This part carries the hinge on which a display spider's abdomen nods, about 10° each way.

Datum: the hinge axis, which runs across the body. On it lies a bearing housing, 30 mm outside and 73 mm long, centred on your part. The top of the 8 mm steel deck is 42 mm below. The deck's rear edge lies 13 mm ahead of the axis and has an open notch, 8.3 mm wide and 10 mm deep. A vertical pipe rises through the deck, its rear surface 31.5 mm ahead of the axis, to 5 mm below axis height.

The drive link pushes nearly vertically, 59 mm to the left of centre, with up to 0.67 kN. If it comes off, the abdomen must be caught within 10° past its stroke. Its fork has a crossbar 40 to 48 mm behind the axis and 14 mm above and below it.

One per figure, 20 a year.

The off-centre link decides the thickness: 670 N × 59 mm is 40 N m, trying to fold the plate sideways. If only the 18.5 mm of foot on the deck resisted, 8 mm S355 plate would see about 200 MPa. The front edge is also welded up the pipe, which shares the load.

A single laser-cut profile does the rest. A 26 mm radius surrounds the 30.3 mm hole for the housing and leaves about 11 mm of steel. A tab, 10 mm wide and 7 mm deep, drops into the notch in the deck, so the plate locates itself for welding.

The safety catch is part of the same outline: a horn that reaches 52 mm behind the axis, with its top 26 to 29 mm below it. The lower edge of the crossbar meets it after about 17° of swing, some 7° past the stroke. In normal running they never touch.

The model, in build123d:

```python
"""Waist lug. Stands on the deck behind the spigot; its horn catches the abdomen if the link comes off. Drawn flat: Z is the hinge axis, X points ahead and Y up."""

from collections import namedtuple
from build123d import *

MEDIUM = 6
THICK = 8
CUT_PLAY = 0.3  # of a laser-cut hole round what is welded into it
TAB_DEPTH = 7  # tabs stand so far in the slots of the deck, and locate what is welded to it
DECK_Z = 1105
DECK_TOP = DECK_Z + THICK
DECK = [(-32, 38), (58, 38), (84, 84), (135, 88), (155, 108), (285, 108), (285, 38), (335, 38)]  # left half
SPIGOT_D = 26.9
LUG_R = 26
LUG_TAB = 10
HORN = [(-20, -38), (-52, -38), (-52, -29), (-28, -26)]  # under the fork, about the waist axis
HOUSING_D = 30
MOTOR_Y = SPIGOT_D / 2 - MEDIUM
Linkage = namedtuple("Linkage", "pivot rocker rocker_angle link link_angle throw side motor_y motor_angle thread")
WAIST = Linkage((-45, 1155), 115, -3, 105, 77, 20, 1, MOTOR_Y, 35, 8)
MID_Z = WAIST.pivot[1]

front, floor = -WAIST.pivot[0] - SPIGOT_D / 2, DECK_TOP - MID_Z
with BuildPart() as lug:
    with BuildSketch():
        Circle(LUG_R)
        Polygon((front, 0), (0, 0), *HORN[::-1], (0, floor), (front, floor), align=None)
        with Locations((DECK[0][0] - WAIST.pivot[0], floor)):
            Rectangle(LUG_TAB, TAB_DEPTH, align=(Align.MIN, Align.MAX))
        Circle((HOUSING_D + CUT_PLAY) / 2, mode=Mode.SUBTRACT)
    extrude(amount=THICK)

result = lug.part
```
